Three circuit boards must be mounted above a wooden deck as one unit that is wired and tested on the bench; two units a year. Coordinates are the deck's, in mm. The computer's holes lie at x -51 and 7, y -76.5 and -27.5. A power rail board's lie at x -44 and 28, y 10 and 44. A servo driver's lie at x 40.5 and 59.5, y -12 and 44. All holes are 2.7 mm, and the boards are 1.6 mm thick.

At (59.5,-12) a plug leaves no room for a screw head. The nearest pin of its header, 0.64 mm square, is soldered in at (56.35,-13) and stands out 1.4 mm below the board. The boards need at least 8 mm of air below them. The 6 mm deck has screw holes for 2.9 x 13 mm tapping screws from below at (-47.5,-8.8), (7,-52), (-8,44) and (59.5,16). Plugs are pulled upward by hand.

A full tray would add weight and close off the air under the boards, so I make an open frame: posts where the boards have holes, joined by bars. It's printed flat in PETG, standing on its bars.

Eleven posts, 6 mm in diameter and 9 mm high, have 1.8 mm pilots for small tapping screws. The twelfth, where no screw head fits, ends in a 2.4 mm peg that only locates the driver board. This post is only 4 mm in diameter, because one of 6 mm would foul the header's nearest pin: it would overlap the pin by 0.1 mm and its solder joint, about 1.8 mm wide, by 0.6 mm, so the board couldn't lie flat there. At 4 mm the post clears the joint by 0.4 mm.

Pulling a plug bends the bars upward. They are therefore 3 mm wide and 4 mm high; the same section laid flat would have only 3²/4² = 56% of the stiffness. Four lugs of 7 mm take the deck's screws. They are 7.5 mm high, which suits the 7 mm of screw that comes through the deck and leaves 1.5 mm below the boards.

CAD program (CadQuery, mm):

```python
"""Control carrier."""

import math
import cadquery as cq

PLAY = 0.3
SMALL_PILOT = 2.5
BOARD_HOLE, BOARD_PILOT, PCB = 2.7, 1.8, 1.6  # for 2.2 mm tapping screws
PI_AT = (-12, -52)
PI_HOLES = [(x, y) for x in (-39, 19) for y in (-24.5, 24.5)]
DRIVER_AT = (50, 16)
DRIVER_HOLES = [(x, y) for x in (-9.5, 9.5) for y in (-28, 28)]
RAIL_AT = (-8, 27)
RAIL_HOLES = [(x, y) for x in (-36, 36) for y in (-17, 17)]
STANDOFF, STANDOFF_D, BAR_W, BAR_T, LUG_D, LUG_H = 9, 6, 3, 4, 7, 7.5  # the boards' carriers: posts, the bars between them, lugs for screws from below
PEG_POST_D = 4  # the post under a peg clears the solder joint of the header's nearest pin


def spots(at, pattern):
    return [(at[0] + x, at[1] + y) for x, y in pattern]


def midway(a, b):
    return (a[0] + b[0]) / 2, (a[1] + b[1]) / 2


# places on the deck; each bar is a line through some of them
PI_POSTS, RAIL_POSTS, DRIVER_POSTS = spots(PI_AT, PI_HOLES), spots(RAIL_AT, RAIL_HOLES), spots(DRIVER_AT, DRIVER_HOLES)
posts = PI_POSTS + RAIL_POSTS + DRIVER_POSTS[:2] + DRIVER_POSTS[3:]
lugs = [midway(PI_POSTS[1], RAIL_POSTS[0]), midway(*PI_POSTS[2:]), midway(*RAIL_POSTS[1::2]), midway(*DRIVER_POSTS[2:])]
bars = [[*PI_POSTS[:2], *RAIL_POSTS[:2], DRIVER_POSTS[3], DRIVER_POSTS[2], DRIVER_POSTS[0], PI_POSTS[3], PI_POSTS[2], PI_POSTS[0]],
        [RAIL_POSTS[3], RAIL_POSTS[2], DRIVER_POSTS[0]]]
pegs = DRIVER_POSTS[2:3]  # a peg where the bus header leaves no room for a screw's head


def cylinders(places, diameter, height):
    return cq.Workplane("XY").pushPoints(places).circle(diameter / 2).extrude(height)


frame = cq.Workplane("XY")
for bar in bars:
    for a, b in zip(bar, bar[1:]):
        frame = frame.union(
            cq.Workplane("XY")
            .box(math.dist(a, b), BAR_W, BAR_T, centered=(True, True, False))
            .rotate((0, 0, 0), (0, 0, 1), math.degrees(math.atan2(b[1] - a[1], b[0] - a[0])))
            .translate((*midway(a, b), 0))
        )

frame = (
    frame
    .union(cylinders(posts, STANDOFF_D, STANDOFF))
    .cut(cylinders(posts, BOARD_PILOT, STANDOFF))
    .union(cylinders(pegs, PEG_POST_D, STANDOFF))
    .union(cylinders(pegs, BOARD_HOLE - PLAY, STANDOFF + PCB))
    .union(cylinders(lugs, LUG_D, LUG_H))
    .cut(cylinders(lugs, SMALL_PILOT, LUG_H))
)

result = frame
```
